Four upright arms of 8 mm tube hold a wind sensor's transducers at a masthead, and opposite arms have to be tied together so that the transducers stay in line when knocked. Measure from the mast's axis and the centre of the arms' level lower ends. The uprights stand 96 mm out, are straight from 25 mm up, and have holes for M3 bolts at 38 and 50. Another tie of 8 mm tube crosses at right angles with its centre 93 up, and has an upright M3 hole in the middle. The sound paths run 160 up and want undisturbed air. A round housing below reaches 40 mm out and 39 up. Two are needed a year, for salt air.

An arch is the simplest tie that clears the housing: two legs against the insides of the arms, and a bar across. I use the same size of tube as the arms, 8 x 1 mm, in 5052-H32, which bends cold without cracking and stands salt air under paint.

The legs' centres are 88 mm out, so tube touches tube. They start 30 mm up, just above the arms' bends, and two bolts each keep them from pivoting. The bar's centre is at 101, which lays it directly on the crossing tie, where a fifth bolt joins the two. Its top is then 55 mm below the sound paths. Both bends have a 25 mm radius, about three diameters, so the thin wall doesn't kink. All holes are 3.2 mm; their bolts are tightened lightly, as the tube is hollow.

CAD program (OpenSCAD, mm):

```openscad
// Upper brace.

$fn = 96;

CAGE_D = 8;
CAGE_WALL = 1;
CAGE_R = 96;
CAGE_BEND_R = 25;
BRACE_FOOT = 30;
BRACE_TOP = 93;
BRACE_BOLTS = [38, 50];
CAGE_BOLT_HOLE = 3.2;

eps = 0.01;
top = BRACE_TOP + CAGE_D;

// A round bar along the brace's centreline, with its feet at z = foot.
module brace_bar(diameter, foot) {
    x = CAGE_R - CAGE_D - CAGE_BEND_R;
    z = top - CAGE_BEND_R;
    step = 360 / $fn;

    // Each section: bend centre x, z and the angle out from it.
    sections = concat(
        [[-x, foot, 180]],
        [for (a = [180 : -step : 90]) [-x, z, a]],
        [for (a = [90 : -step : 0]) [x, z, a]],
        [[x, foot, 0]]
    );
    n = $fn;
    last = len(sections) - 1;

    points = [
        for (s = sections, j = [0 : n - 1])
            let (t = j * 360 / n, r = CAGE_BEND_R + diameter / 2 * cos(t))
            [s[0] + r * cos(s[2]), diameter / 2 * sin(t), s[1] + r * sin(s[2])]
    ];
    sides = [
        for (i = [0 : last - 1], j = [0 : n - 1])
            let (k = (j + 1) % n)
            [i * n + j, i * n + k, (i + 1) * n + k, (i + 1) * n + j]
    ];
    ends = [
        [for (j = [n - 1 : -1 : 0]) j],
        [for (j = [0 : n - 1]) last * n + j]
    ];

    polyhedron(points, concat(sides, ends), convexity = 6);
}

difference() {
    brace_bar(CAGE_D, BRACE_FOOT);
    brace_bar(CAGE_D - 2 * CAGE_WALL, BRACE_FOOT - eps);

    for (z = BRACE_BOLTS)
        translate([0, 0, z])
            rotate([0, 90, 0])
                cylinder(d = CAGE_BOLT_HOLE, h = 2 * CAGE_R, center = true);

    translate([0, 0, top])
        cylinder(d = CAGE_BOLT_HOLE, h = 2 * CAGE_D, center = true);
}
```
